- The white outer cover of a cargo door. It hides a steel tray and gives a smooth face to wipe with disinfectant.
- Tray: 300 mm wide and open at both sides; 463 mm between its top and bottom flanges, which stand 17.5 mm high.
- On the hinge side, bushes reach 1.5 mm in from each flange and 6 mm pins reach 3.5 mm in. Their axis is at the tray's edge, 10 mm above its floor.
- Handle: stands on two steel sleeves, 8 mm in diameter and 18 mm long, which rise from the tray's floor. They are 115 mm from the door's middle on the free side, which is the left as one faces the cover, at 33 mm below and 63 mm above mid-height. The handle's pull must not load the cover.
- 200 a year.

A shallow pan with one good face, 200 times a year, suits thermoforming: one simple tool, in 3 mm ABS. The sides lean 5° so that it leaves the tool, and the outer edge is rounded to 6 mm for wiping.

It is 298 mm wide and 459 mm high. That keeps it 1 mm inside the tray's sides and 2 mm off each flange, enough to pass the bushes. The pins reach further in, but only at the corners, and the 16 mm corner radius curves away from them.

At 17 mm high, the face lies just below the flanges' rims, so the steel takes the knocks along the top and bottom edges. At the tray's open sides, and on the face between the flanges, the plastic takes them itself. The handle's sleeves pass through 8.5 mm holes and end about 0.9 mm above the face. The handle therefore clamps on steel and never squeezes the plastic. The cover itself only has to be bonded down along its rim.

CAD program (CadQuery, mm):

```python
"""Door skin. Its rim lies on z = 0 and its good face looks along +z; from the door's middle, x runs towards the hinges and y upward.
DOOR_ZS (the tray's bottom and top) and HANDLE_Z are heights above the ground."""

import math
import cadquery as cq

WALL = 3
LINING = 1.52
DOOR_HALF = 150
DOOR_ZS = (552, 1018)
DOOR_SKIN = 17
SLEEVE_D = 8
HANDLE_X = 115
HANDLE_Z = 800
HANDLE_SPAN = 96


def pan_body(half_x, half_y, height, draft, corner, inset=0, past=0):
    """A shallow drafted pan on the XY plane."""
    a = math.radians(draft)

    def plan(z):
        side = z * math.tan(a) + inset / math.cos(a)
        outline = cq.Sketch().rect(2 * (half_x - side), 2 * (half_y - side)).vertices().fillet(corner - inset)
        return outline.moved(cq.Location(cq.Vector(0, 0, z)))

    pan = cq.Workplane("XY").placeSketch(plan(-past), plan(height - inset)).loft(ruled=True)
    return pan.faces(">Z").edges().fillet(2 * WALL - inset)


def door_body(inset=0, past=0):
    half = (DOOR_ZS[1] - DOOR_ZS[0]) / 2 - LINING - 2
    return pan_body(DOOR_HALF - 1, half, DOOR_SKIN, 5, 16, inset, past)


result = (
    door_body()
    .cut(door_body(WALL, 5))
    .faces(">Z")
    .workplane(origin=(-HANDLE_X, HANDLE_Z - sum(DOOR_ZS) / 2, DOOR_SKIN))
    .rarray(1, HANDLE_SPAN, 1, 2)
    .hole(SLEEVE_D + 0.5, WALL + 3)
)
```
